The spring-damper strut of a small outdoor robot's wheel hangs by its top eye between two upright plates, and this part holds the eye there. The plates are 10 mm thick with 104 mm between them, each with a 5.5 mm hole on the eye's axis; the eye is 12 mm wide with a 10 mm bore, sits midway, and rocks a few degrees as the wheel moves. At full bump the spring pushes with 425 N, a hard hit on the bump stop reaches about 1,500 N, road water gets in, the strut must be replaceable, and 80 are needed a year.

The load sits in the middle of a 104 mm span, so bending decides. I make a pin that fills the gap, tapped M5 in both ends for a screw through each plate.

One half is 14 mm thick and ends in a shoulder beside the eye. The other half is 9.95 mm, so the eye slides on from that end. An E-clip in an 8 mm groove keeps it there, with 12.2 mm of seat for the 12 mm eye.

The groove is the weak place. Taking the ends as free to tilt, 750 N × 45.9 mm = 34 N m, and on 8 mm that is about 685 MPa. Mild steel would bend, so it is 42CrMo4, quenched and tempered, and zinc plated against road water. It is round throughout, so it is turned between chuck and centre, then tapped at both ends.

The model, in build123d:

```python
"""Upper damper pin."""

from functools import cache
from build123d import *

PITCH = {2.5: 0.45, 3: 0.5, 4: 0.7, 5: 0.8, 6: 1.0}
LEAD_IN = 0.4
BAY = 52
DAMPER_EYE = 12
DAMPER_PIN_D = 10
Z = Vector(0, 0, 1)


def on(point, normal, x_dir=None):
    """A place at point whose z looks along normal."""
    return Plane(point, x_dir=x_dir, z_dir=normal).location


def turned(*profile):
    """A solid of revolution about z, from (radius, z) corners."""
    with BuildPart() as solid:
        with BuildSketch(Plane.XZ):
            Polygon(*profile, align=None)
        revolve(axis=Axis.Z)
    return solid.part


@cache
def blind_thread(d, depth):
    """The room of a tapped hole from z = 0 down: thread, three more pitches of core hole, and the drill's point."""
    core, end = (d - PITCH[d]) / 2, depth + 3 * PITCH[d]
    return turned((0, 0), (d / 2, 0), (d / 2, -depth), (core, -depth), (core, -end), (0, -end - 0.6 * core))


half = BAY

r, eye, c = DAMPER_PIN_D / 2 - 0.025, DAMPER_EYE / 2 + 0.1, LEAD_IN
with BuildPart() as pin:
    add(turned((0, -half), (7 - c, -half), (7, c - half), (7, -eye), (r, -eye), (r, eye), (4, eye), (4, eye + 1.1), (r, eye + 1.1), (r, half - c), (r - c, half), (0, half)))
    with Locations(on((0, 0, half), Z), on((0, 0, -half), -Z)):
        add(blind_thread(5, 13), mode=Mode.SUBTRACT)

result = pin.part
```
